Two straps hold a 1.4 kg battery under the equipment tray of an underwater drone, one near each end, so 80 are needed a year. The battery is 88 mm wide, 46 mm high and 146 mm long, with 3 mm of squeezed foam above it and a 1 mm liner below; each strap screws up into M3 threads in the tray, 53 mm either side of the middle and 14.4 mm in from the battery's end, and its own end of the battery must not slide out under 27 N. Below, at its middle, it carries an M4 stud for a pair of skids, and everything must stay inside a dry tube of 70 mm radius centred on the tray's underside.

A folded strip suits this: 5052-H32, 1.5 mm thick and 24 mm wide, laser cut and bent on the brake with 2 mm inside radii.

It forms a U, 89 mm wide inside, which leaves 0.5 mm each side of the battery. The floor lies 50 mm below the tray: 3 mm of foam, 46 of battery and 1 of liner. Its lower corners stay within the tube's 70 mm radius. Flanges at the top reach out to 60 mm and take the M3 screws.

The end stop is part of the same blank, a tab 40 mm wide turned up 14 mm. It stands 0.6 mm off the battery's end. If the full 27 N acts at its tip, 27 × 14 / 15 mm³ = 25 MPa, far below yield.

A 4 mm hole in the middle of the floor takes the stud.

CAD program (CadQuery, mm):

```python
"""Battery strap."""

import math
import cadquery as cq

TRAY_WIDTH = 116
BATTERY = (88, 146, 46)
PAD_SQUEEZED = 3
LINER = 1
CRADLE_THICK, CRADLE_BEND, CRADLE_WIDTH, CRADLE_SCREW_X, CRADLE_STOP = 1.5, 2, 24, 53, (40, 14)
BATTERY_BOTTOM = -PAD_SQUEEZED - BATTERY[2]
CRADLE_Z = BATTERY_BOTTOM - LINER
CLEAR = {2.5: 2.9, 3: 3.4, 4: 4.5, 5: 5.5, 6: 6.6}
STOP_AT = CRADLE_BEND + 1
STRAP_X, STRAP_REACH = BATTERY[0] / 2 + 0.5, TRAY_WIDTH / 2 + 2

t, x, z = CRADLE_THICK, STRAP_X, CRADLE_Z
right = [(x + t, z - t), (x + t, -t), (STRAP_REACH, -t), (STRAP_REACH, 0), (x, 0), (x, z)]
left = [(-px, pz) for px, pz in reversed(right)]


def at(*places):
    """Picks the edges at these places (x, z), on both sides."""
    return lambda e: any(math.dist((abs(e.Center().x), e.Center().z), p) < 0.01 for p in places)


strap = (
    cq.Workplane("XZ")
    .polyline(right + left)
    .close()
    .extrude(CRADLE_WIDTH / 2, both=True)
    .edges("|Y")
    .filter(at((x + t, z - t), (x, 0)))
    .fillet(CRADLE_BEND + t)
    .edges("|Y")
    .filter(at((x, z), (x + t, -t)))
    .fillet(CRADLE_BEND)
)

# Tab that stops the battery's end
y, r = CRADLE_WIDTH / 2, CRADLE_BEND
tab = (
    cq.Workplane("YZ")
    .polyline([
        (y - 1, z),
        (y - 1, z - t),
        (y + STOP_AT + t, z - t),
        (y + STOP_AT + t, z + CRADLE_STOP[1]),
        (y + STOP_AT, z + CRADLE_STOP[1]),
        (y + STOP_AT, z),
    ])
    .close()
    .extrude(CRADLE_STOP[0] / 2, both=True)
    .edges(">Y and <Z")
    .fillet(r + t)
    .edges(cq.selectors.NearestToPointSelector((0, y + STOP_AT, z)))
    .fillet(r)
)
strap = strap.union(tab)

screws = (
    cq.Workplane("XY")
    .pushPoints([(CRADLE_SCREW_X, 0), (-CRADLE_SCREW_X, 0)])
    .circle(CLEAR[3] / 2)
    .extrude(-5)
)
# Hole for the runner's stud
stud = cq.Workplane("XY", origin=(0, 0, z)).circle(2).extrude(-5)

result = strap.cut(screws).cut(stud)
```
